- Insulates the winding from the iron in one slot of a 400 V class motor fed by a pulsed supply.
- Datum: motor axis and the centre-line of a tooth; teeth stand 30° apart.
- Slot wall: tooth flanks 5 either side of the line; slot floor of two flats that meet midway, each 53 from the axis and square to its tooth; shoes reach 8.9 out at 40.5 from the axis, and their backs rise toward the tooth at 25°.
- Core length: 23. At each end the wire needs 3 of creepage to the core.
- A wedge later closes the slot and rests on both shoes, so the shoes must be covered too.
- Any thickness is lost to copper.
- Class F heat; varnished in place.
- 240,000 a year.

One sheet covers the whole slot, because a joint would be a path for a flashover. It starts at the tip of one shoe, follows the tooth, the slot's floor and the next tooth, and ends at the tip of the other shoe.

The material is PET film between aramid papers, 0.25 mm thick in all. A moulded liner would need a thicker wall and leave less room for wire. At 240,000 a year a steel-rule die cuts the blanks, and five creases made over a warm mandrel give the sheet the slot's shape. It is then pushed in from one end.

The length is 29 mm: the core's 23 mm and 3 mm beyond each face, for the creepage. The creases are rounded, 0.25 mm inside and 0.5 mm outside, so the laminate is not folded sharp.

The part in build123d (millimetres):

```python
"""Slot liner. One creased sheet lines a slot from shoe to shoe, without a joint; z = 0 is the middle of the core."""

import math
from build123d import *

TEETH = 12
TOOTH_W, SHOE_W, YOKE = 10, 17.8, 53  # the slots' mouths are 3 wide, for a winding needle of 2
SHOE_BACK, SHOE_SLOPE = 40.5, 25  # a shoe thickens from its tip toward the tooth, as its flux gathers
SHEET = 0.5
SHEETS = 46
STACK = SHEET * SHEETS
PAPER, PAPER_OUT = 0.25, 3  # the slot liners stand out at both ends: 3 of creepage to the core


def slope(angle):
    return math.tan(math.radians(angle))


def section(points, plane=Plane.XZ, rounds=()):
    """A closed outline; rounds: (index of a corner, radius)."""
    with BuildSketch(plane) as outline:
        Polygon(*points, align=None)
        for k, radius in rounds:
            fillet(outline.vertices().sort_by_distance((*points[k], 0))[0], radius)
    return outline.sketch


def next_tooth(half):
    """A slot's wall along the tooth that points along y, mirrored onto the tooth on its right."""
    return [tuple(Vector(-x, y).rotate(Axis.Z, -360 / TEETH))[:2] for x, y in half[::-1]]


def on_shoe(x, lift=0):
    """A point on the sloping back of a shoe, or on a face that lies `lift` off it."""
    return x, SHOE_BACK + (SHOE_W / 2 - x) * slope(SHOE_SLOPE) + lift / math.cos(math.radians(SHOE_SLOPE))


def slot_wall(inset=0):
    """From the tip of one shoe, round the slot, to the tip of the next."""
    tip, flank = SHOE_W / 2 + inset * math.sin(math.radians(SHOE_SLOPE)), TOOTH_W / 2 + inset
    half = [on_shoe(tip, inset), on_shoe(flank, inset), (flank, YOKE - inset)]
    return [*half, ((YOKE - inset) * slope(180 / TEETH), YOKE - inset), *next_tooth(half)]


outside, inside = slot_wall(), slot_wall(PAPER)[::-1]
creases = range(1, len(outside) - 1)
outline = section([*outside, *inside], Plane.XY, [*[(k, 2 * PAPER) for k in creases], *[(len(outside) + k, PAPER) for k in creases]])
with BuildPart() as liner:
    extrude(outline, STACK / 2 + PAPER_OUT, both=True)

result = liner.part
```
